Each of a drone's four arms folds about one upright pin. That pin is yours: 4,000 a year.

Measure from the joint's mid-height. Two fixed aluminium ears have 12 mm reamed bores, from 24.2 to 36 mm above and below. Between them the moving arm turns on two PTFE-lined bushes of 12 mm bore, whose middles lie 15 mm above and below.

The arm's lift bends the joint with 221 N m at full throttle, and the pin carries all of it. The arm is folded by hand several times a day, in rain and grit. The ears must not be squeezed together, or the arm will bind. An operator should be able to take the pin out with ordinary hand tools to change an arm.

The ears react the 221 N m at 60 mm centres, so each pushes with 3.7 kN, 15 mm from the nearest bush. That bends the pin with 55 N m, which is about 330 MPa in 12 mm. With rain and a sliding fit as well, I choose 420 stainless, turned from bar. The shank is induction-hardened and ground to 11.97 mm.

An 18 mm head, 4 mm thick, rests on the upper ear. It is round, so pliers must hold it while the locknut turns. The shank is 72.2 mm long against 72 mm over the ears. A washer and locknut therefore tighten on the pin's own shoulder and leave the ears 0.2 mm free.

Below the shoulder is an M8 thread. A relief groove 2 mm wide lets the thread and the ground shank run out cleanly. In a plain corner under the head the grinding wheel would leave a radius: one of 0.3 mm would hold the head 0.2 mm off the edge of the ear's bore, and the nut would then leave the ears no play. So the shank has an undercut 2 mm wide and 0.3 mm deep right under the head, where it is hardly bent. The undercut's own corner has a radius of 0.2 mm, which stays within its depth and so clear of the bore's edge. The pin is 89.2 mm long overall.

CAD program (build123d, mm):

```python
"""Hinge pin. Origin under the head; washer and locknut seat on the shoulder, and leave the ears free."""

from math import radians, sin, tan
from build123d import *

PIVOT_D = 12
EAR_FACE = 36


def corner(a, b, c, r):
    """Start, middle and end of the arc that rounds the corner b."""
    u, v = (a - b).normalized(), (c - b).normalized()
    half = radians(u.get_angle(v)) / 2
    return b + u * (r / tan(half)), b + (u + v).normalized() * (r / sin(half) - r), b + v * (r / tan(half))


def rounded_path(points, radii, closed):
    count, edges, spans = len(points), [], []
    for k, (p, r) in enumerate(zip(points, radii)):
        spans.append(corner(points[k - 1], p, points[(k + 1) % count], r) if r else (p, None, p))
    for k, (start, middle, end) in enumerate(spans):
        if middle is not None:
            edges.append(Edge.make_three_point_arc(start, middle, end))
        if (closed or k < count - 1) and (spans[(k + 1) % count][0] - end).length > 1e-6:
            edges.append(Edge.make_line(end, spans[(k + 1) % count][0]))
    return Wire(edges)


def sketch(points, plane=Plane.XY, r=0):
    """A face from corners (u, v) or (u, v, radius)."""
    if sum(a[0] * b[1] - b[0] * a[1] for a, b in zip(points, [*points[1:], points[0]])) < 0:
        points = points[::-1]
    return Face(rounded_path([plane.from_local_coords(p[:2]) for p in points], [p[2] if len(p) > 2 else r for p in points], True))


def round_body(profile, at=(0, 0, 0), along=(0, 0, 1)):
    """A solid of revolution from (radius, height) corners."""
    return Solid.revolve(sketch(profile, Plane.XZ), 360, Axis.Z).moved(Location(Plane(at, z_dir=along)))


PIN_HEAD_D, PIN_HEAD_H, PIN_THREAD, PIN_PLAY = 18, 4, 13, 0.03
PIN_GRIP, PIN_RELIEF = 2 * EAR_FACE + 0.2, (6.3, 2)
UNDERCUT_W, UNDERCUT_DEPTH = 2, 0.3  # the grinding wheel runs out here, so that the head seats flat on the ear

r, grip, head, neck = (PIVOT_D - PIN_PLAY) / 2, PIN_GRIP, PIN_HEAD_D / 2, PIN_RELIEF[0] / 2
with BuildPart() as pin:
    add(round_body([(0, PIN_HEAD_H), (head - 1, PIN_HEAD_H), (head, PIN_HEAD_H - 1), (head, 0), (r - UNDERCUT_DEPTH, 0, 0.2), (r - UNDERCUT_DEPTH, -UNDERCUT_W), (r, -UNDERCUT_W), (r, 0.4 - grip), (r - 0.4, -grip), (neck, -grip),
                    (neck, -grip - PIN_RELIEF[1]), (4, -grip - PIN_RELIEF[1]), (4, 1 - grip - PIN_THREAD), (3, -grip - PIN_THREAD), (0, -grip - PIN_THREAD)]))

result = pin.part
```
